We want a servo motor's front bearing and holding brake to form one unit on the rotor, so that the brake's gap can be gauged before the motor is closed. This part holds them together and then mounts in the aluminium front shield.

From its front face, in mm:
- Shield: bore 118 H7, from 0 to 20; eight M5 screws on a 90 circle enter from the front by 5.5. Beyond 20 there is room out to 75 from the axis.
- Lock nut on the shaft: 70 across, ending at 7, turning.
- Bearing 6310: 110 across, from 7 to 34. Its outer ring must be clamped.
- Brake: 140 across, front face at 34, with six M5 threads on a 128 circle.

The bearing puts 4.5 kN on it radially and up to 1 kN axially, the brake 80 N m. It runs at about 100 °C. 1,500 a year.

Steel keeps its grip on the bearing when hot. An aluminium seat would open by 11.5e-6 x 110 x 80 = 0.10 mm more than the ring. So this is C45, turned from hollow bar, with the seats for bearing and brake bored in one chucking to keep them concentric.

The sleeve fits the shield's 118 mm bore and leaves 4 mm of wall round the bearing. Behind the shield it widens to a 146 mm flange, which takes the brake's six screws. A low rim centres the brake.

The flange's face stops 0.3 mm short of the bearing's end. The brake therefore lands on the outer ring and clamps it against the front shoulder, without a separate cover.

Eight M5 threads run through the front wall, which is 6 mm thick there. The 73 mm opening clears the nut by 1.5 mm all round, and a 99 mm recess keeps the wall off the bearing's inner parts.

CAD program (CadQuery, mm):

```python
"""Bearing cartridge. Holds the locating bearing and the brake as one unit on the rotor, so that the brake's gap is gauged in the open; the hub screws draw it into the shield"""

import cadquery as cq

LEAD_IN = 0.5
CLEAR = {3: 3.4, 4: 4.5, 5: 5.5, 8: 9}  # clearance holes, ISO 273
FIT = 0.02
HUB_SCREWS = 8
HUB_CIRCLE = 90
CARTRIDGE_X = 18
LIP_D = 73  # clears the lock nut
FRONT_BEARING, FRONT_BEARING_X = (50, 110, 27), 25
BRAKE_X = FRONT_BEARING_X + FRONT_BEARING[2]
CARTRIDGE_D, CARTRIDGE_FLANGE_D, CARTRIDGE_FLANGE_X, CARTRIDGE_RIM = 118, 146, 46, 2
SHOULDER_D, SHOULDER_H, CLAMP_GAP = 99, 1, 0.3  # the outer ring stands proud by the gap, so that the brake clamps it
BRAKE_D = 140
BRAKE_SCREWS = 6
BRAKE_CIRCLE = 128


def cartridge_outside():
    """From the front face to the rim, as (radius, z)."""
    pilot, flange, end = (CARTRIDGE_D - FIT) / 2, CARTRIDGE_FLANGE_D / 2, BRAKE_X + CARTRIDGE_RIM
    return [(r, x - CARTRIDGE_X) for r, x in [(pilot - 1, CARTRIDGE_X), (pilot, CARTRIDGE_X + 1), (pilot, CARTRIDGE_FLANGE_X), (flange, CARTRIDGE_FLANGE_X), (flange, end)]]


def cartridge_inside():
    """From the rim to the front face: the brake's register, the bearing's seat and shoulder, and the lip."""
    register, seat, floor, lip, end = (BRAKE_D + 2 * FIT) / 2, FRONT_BEARING[1] / 2, BRAKE_X - CLAMP_GAP, FRONT_BEARING_X - SHOULDER_H, BRAKE_X + CARTRIDGE_RIM
    return [(r, x - CARTRIDGE_X) for r, x in [(register + LEAD_IN, end), (register, end - LEAD_IN), (register, floor), (seat + LEAD_IN, floor), (seat, floor - LEAD_IN),
                                             (seat, FRONT_BEARING_X), (SHOULDER_D / 2, FRONT_BEARING_X), (SHOULDER_D / 2, lip), (LIP_D / 2, lip), (LIP_D / 2, CARTRIDGE_X)]]


cartridge = (
    cq.Workplane("XZ")
    .polyline(cartridge_outside() + cartridge_inside())
    .close()
    .revolve(360, (0, 0, 0), (0, 1, 0))
)
hub_holes = (
    cq.Workplane("XY")
    .polarArray(HUB_CIRCLE / 2, 0, 360, HUB_SCREWS)
    .circle(5 / 2)
    .extrude(FRONT_BEARING_X - CARTRIDGE_X)
)
brake_holes = (
    cq.Workplane("XY", origin=(0, 0, CARTRIDGE_FLANGE_X - CARTRIDGE_X))
    .polarArray(BRAKE_CIRCLE / 2, 0, 360, BRAKE_SCREWS)
    .circle(CLEAR[5] / 2)
    .extrude(BRAKE_X - CARTRIDGE_FLANGE_X)
)

result = cartridge.cut(hub_holes).cut(brake_holes)
```
